Three 10 kV switch bays stand side by side in a substation. This upright sheet closes the row at the end where the ring cable leaves, and ties the row to the floor.

Datum: the sheet's middle plane; y from the front edge, z from the floor.

- It covers a bay 840 mm deep and 1600 mm high.
- Flanges of the neighbouring sheets lie against it inside: front at y = 0 to 25, back at 815 to 840, bulkhead at 31.5 to 131.5 above z = 950, switch deck at z = 1089 to 1114, top at 1575 to 1600.
- Floor threads M10 lie 22 mm outside the datum plane, at y = 220 and 740.
- A 30 x 8 mm earth bar, upright, passes out at y = 154, z = 60 for the site's earth.
- The live busbars end 234 mm from the inner face. They need 125 mm of air.
- Arc gas must not escape here.
- Damp room; 300 a year.

The sheet is a wall, a frame side and a foot in one, so I make it from one piece of 2 mm steel, laser-cut and folded once. Galvanised sheet suits the damp room without paint.

The foot turns outward. Inside, its bolts would be shut in behind the bay's front; outside, they go in from above once the row stands in place. It reaches 44 mm from the sheet's middle plane and has two 11 mm holes for the M10 bolts.

Fifty-five 4.1 mm holes take blind rivets: 17 each for front and back, and seven each for bulkhead, deck and top. They join the thin folded sheets into a stiff box, and welding would burn off the zinc.

The only opening is a slot of 8.5 x 30.5 mm for the earth bar, with 0.25 mm of play a side. The busbars end 234 mm away, well over the 125 mm needed, so no window is cut for them.

The rivets stand at most 100 mm apart along each flange, to keep arc gas in. The bays' relief flaps open only at some 4 kPa, and two rivets 930 mm apart at front and back are too few for that. Over that span a strip of the 2 mm sheet bears 0.004 x 930² / 8 = 432 N mm per mm of width, which makes 650 MPa; this steel breaks at 500 MPa at most. The sheet bends outward and the seams gape. At 100 mm, the 25 mm strip that lies on a flange takes half the wall's load, 0.004 x 840 / 2 = 1.7 N/mm. It bears 1.7 x 100² / 8 = 2,100 N mm, which makes 130 MPa, and each rivet holds 170 N. The seams stay shut.

I ask the designers of the five neighbouring sheets for matching 4.1 mm holes in the flanges that lie on this one:

- front at y = 14 and back at y = 826: every 93 mm from z = 64 to 1552
- bulkhead at y = 80: z = 1000, 1090, 1180, 1270, 1360, 1460 and 1550
- deck at z = 1100 and top at z = 1589: y = 200, 290, 380, 470, 560, 660 and 750

The part in FreeCAD (millimetres):

```python
"""HV ring end sheet."""

import math
import FreeCAD as App
import Part
from FreeCAD import Vector

SHEET = 2
CLEAR = {4: 4.5, 5: 5.5, 6: 6.6, 8: 9, 10: 11, 12: 13.5, 16: 18}
RIVET_HOLE = 4.1
HV_DEPTH = 840
HV_H = 1600
FOOT_BOLT = 22  # from the middle of an end sheet
HV_FOOT_YS = (220, 740)
BAY_FLANGE = 25
SWITCH_Z = 1130
SHELL_FLANGE_T = 16
EARTH_BAR_Y = 150
EARTH_BAR_Z = 60
HV_BAR = (30, 8)


def grid(us, vs):
    return [(u, v) for u in us for v in vs]


DECK_Z = SWITCH_Z - SHELL_FLANGE_T
FLANGE_RIVET, FRONT_RIVET_ZS = 14, range(64, 1553, 93)  # rivets at most 100 apart keep the seams shut against arc gas
DECK_RIVET_YS, BULKHEAD_RIVETS = (200, 290, 380, 470, 560, 660, 750), grid([80], (1000, 1090, 1180, 1270, 1360, 1460, 1550))
TOP_Z = HV_H - BAY_FLANGE  # the tops lie flanges up, and are riveted from outside
CARCASE_RIVETS = grid([HV_DEPTH - FLANGE_RIVET], FRONT_RIVET_ZS) + BULKHEAD_RIVETS + grid(DECK_RIVET_YS, [DECK_Z - FLANGE_RIVET])
CLOSING_RIVETS = grid([FLANGE_RIVET], FRONT_RIVET_ZS) + grid(DECK_RIVET_YS, [TOP_Z + FLANGE_RIVET])

# Section of the bent sheet, with an inside radius of one thickness
left, right = -SHEET / 2, SHEET / 2
foot_end = 2 * FOOT_BOLT
r_in, r_out = SHEET, 2 * SHEET
bend = Vector(right + r_in, 0, SHEET + r_in)
diagonal = Vector(-math.sqrt(0.5), 0, -math.sqrt(0.5))

outer_top = Vector(left, 0, HV_H)
outer_a = Vector(left, 0, bend.z)
outer_b = Vector(bend.x, 0, 0)
foot_low = Vector(foot_end, 0, 0)
foot_high = Vector(foot_end, 0, SHEET)
inner_b = Vector(bend.x, 0, SHEET)
inner_a = Vector(right, 0, bend.z)
inner_top = Vector(right, 0, HV_H)

section = Part.Wire([
    Part.LineSegment(outer_top, outer_a).toShape(),
    Part.Arc(outer_a, bend + diagonal * r_out, outer_b).toShape(),
    Part.LineSegment(outer_b, foot_low).toShape(),
    Part.LineSegment(foot_low, foot_high).toShape(),
    Part.LineSegment(foot_high, inner_b).toShape(),
    Part.Arc(inner_b, bend + diagonal * r_in, inner_a).toShape(),
    Part.LineSegment(inner_a, inner_top).toShape(),
    Part.LineSegment(inner_top, outer_top).toShape(),
])
sheet = Part.Face(section).extrude(Vector(0, HV_DEPTH, 0))

# Foot bolts, rivets and the earth bar's slot
cutters = [Part.makeCylinder(CLEAR[10] / 2, 3 * SHEET, Vector(FOOT_BOLT, y, -SHEET)) for y in HV_FOOT_YS]
cutters += [
    Part.makeCylinder(RIVET_HOLE / 2, 2 * SHEET, Vector(-SHEET, y, z), Vector(1, 0, 0))
    for y, z in CARCASE_RIVETS + CLOSING_RIVETS
]
slot_w, slot_h = HV_BAR[1] + 0.5, HV_BAR[0] + 0.5
cutters.append(Part.makeBox(
    2 * SHEET, slot_w, slot_h,
    Vector(-SHEET, EARTH_BAR_Y + HV_BAR[1] / 2 - slot_w / 2, EARTH_BAR_Z - slot_h / 2),
))

result = sheet.cut(cutters)
Part.show(result)
```
